We need the moving disc of a capacitive vacuum cell. It is fused by a glass ring to an alumina base 18 mm across, which has a locating flat 8.7 mm from its axis. The glass covers everything outside a 12 mm circle. Inside that circle is an evacuated gap, with 0.014 mm free between the electrode films.

From full vacuum to one atmosphere the centre should move at least 0.001 mm. The outer face meets air and oil mist directly, and a 12 x 2 mm O-ring seals on it. Now and then 10 bar arrives from outside, and the disc must survive. It carries a printed electrode on its inner face. Temperature runs from -40 to 100 °C. Quantity: 20,000 a year.

Thickness is the main choice here, because it sets both movement and stress. I use alumina like the base, so the two expand together and the fused joint isn't strained by temperature. It also stands oil mist bare.

At 0.38 mm thick and free over a 6 mm radius, one atmosphere bows the centre by 0.0014 mm (pa⁴/64D, E = 300 GPa). At 0.5 mm thick it would move only 0.0006 mm and miss the target.

With 10 bar outside and vacuum behind, the edge stress is 0.75 × 1.1 × (6/0.38)² = 206 MPa if nothing supports the disc. In fact it touches the base at about 9 bar gauge. Alumina's strength is around 300 MPa.

The disc is cut from ceramic tape, fired, and lapped on both faces, since the gap is only hundredths of a millimetre. It is 18 mm across, with a flat 0.3 mm deep that lines its print up with the base's.

The model, in OpenSCAD:

```openscad
// Diaphragm.

$fn = 96;

CELL_D = 18;
DIAPHRAGM_T = 0.38;
CELL_FLAT = 0.3;

module cell_outline() {
    intersection() {
        circle(d = CELL_D);
        translate([CELL_FLAT - CELL_D / 2, -CELL_D / 2])
            square(CELL_D);
    }
}

linear_extrude(DIAPHRAGM_T)
    cell_outline();
```
